Large wheel of the first gear stage in a robot's swing drive. It turns the hollow input shaft of a gearbox.

- Mates with a pinion of 27 teeth, module 2.5, 20° pressure angle, spur, at 175 mm centre distance.
- Datum: the input shaft's flange face. The flange is 176 mm across, with six M8 threads on a 156 mm circle. A 120 mm diameter on the shaft centres the wheel.
- A ball bearing's inner ring, 120 mm bore, sits on the same shaft 30 mm above the datum and must be held at its foot. Its outer ring must not be touched; it starts just outside 132 mm diameter.
- The pinion brings 29 N m, 72 at peak, at up to 3,300 rpm, and reverses at every move.
- Room: 302 mm across. Runs in grease.
- Quantity: 300 a year.

The centre distance leaves 2 × 175 / 2.5 − 27 = 113 teeth and a tip diameter of 287.5.

At peak the tooth force is 72 / 0.03375 = 2.1 kN. On a 25 mm face that bends the teeth with about 80 MPa, modest for case-hardened 16MnCr5; the hard skin is there for wear under constant reversing. The wheel is turned from a ring, hobbed and hardened. The teeth aren't ground afterwards, but the 120 bore is, because it centres the wheel.

Six M8 screws sit in counterbores 15 deep, so no head stands proud under the bearing. Their friction holds about 6 × 17 kN × 0.12 × 78 mm = 0.95 kN m, against 0.3 at peak.

A collar 132 across, chamfered to 130 at its top, rises 5 mm above the teeth and carries only the bearing's inner ring. Six 50 mm holes, set between the screws, take out 2.3 kg that would have to be accelerated at each move. They leave 9 mm of rim under the tooth roots.

CAD program (CadQuery, mm):

```python
"""Swing gear."""

import math
import cadquery as cq


def polar(r, angle, about=(0, 0)):
    return (about[0] + r * math.cos(math.radians(angle)), about[1] + r * math.sin(math.radians(angle)))


def circle(d, count, start=0, about=(0, 0)):
    return [polar(d / 2, start + 360 * k / count, about) for k in range(count)]


CLEAR = {8: 9}
SUNK = {8: 15}  # counterbores
SWING_GEARS = (2.5, 27, 113)
BACKLASH = 0.15
SWING_GEAR_SCREWS = circle(156, 6)


def teeth(module, count):
    """The outline of a 20 degree involute spur gear, with a tooth on +x."""
    pitch = module * count / 2
    base, root, tip = pitch * math.cos(math.radians(20)), pitch - 1.25 * module, pitch + module + 0.1

    def involute(r):
        angle = math.acos(min(base / r, 1))
        return math.degrees(math.tan(angle) - angle)

    def half(r):
        return 90 / count - math.degrees(BACKLASH / 2 / pitch) + involute(pitch) - involute(r)

    foot, edges = max(base, root + 0.2 * module), []
    for k in range(count):
        at, step = 360 * k / count, 360 / count
        up, down = ([cq.Vector(*polar(r, at + way * half(r))) for r in (root, foot, pitch, tip)] for way in (-1, 1))
        edges += [
            cq.Edge.makeLine(up[0], up[1]),
            cq.Edge.makeThreePointArc(up[1], up[2], up[3]),
            cq.Edge.makeLine(up[3], down[3]),
            cq.Edge.makeThreePointArc(down[3], down[2], down[1]),
            cq.Edge.makeLine(down[1], down[0]),
            cq.Edge.makeLine(down[0], cq.Vector(*polar(root, at + step - half(root)))),
        ]
    return cq.Wire.assembleEdges(edges)


def tip(gears, k):
    return gears[0] * (gears[k] + 2)


module = SWING_GEARS[0]
count = SWING_GEARS[2]
high = 25  # top of the toothed rim
top = 30  # top of the hub
edge = 0.8
outer, hub, bore = tip(SWING_GEARS, 2) / 2, 132 / 2, 120 / 2

# The turned blank, with its standing corners chamfered
blank = (
    cq.Workplane("XZ")
    .polyline([
        (outer - edge, 0),
        (outer, edge),
        (outer, high - edge),
        (outer - edge, high),
        (hub, high),
        (hub, top - edge),
        (hub - edge, top),
        (bore + edge, top),
        (bore, top - edge),
        (bore, edge),
        (bore + edge, 0),
    ])
    .close()
    .revolve(360, (0, 0, 0), (0, 1, 0))
)

toothed = cq.Workplane("XY").add(teeth(module, count)).toPending().extrude(top)

wheel = (
    blank.intersect(toothed)
    .copyWorkplane(cq.Workplane("XY", origin=(0, 0, high)))
    .pushPoints(SWING_GEAR_SCREWS)
    .cboreHole(CLEAR[8], SUNK[8], 15)
    .pushPoints(circle(208, 6, 30))
    .hole(50)
)

result = wheel
```
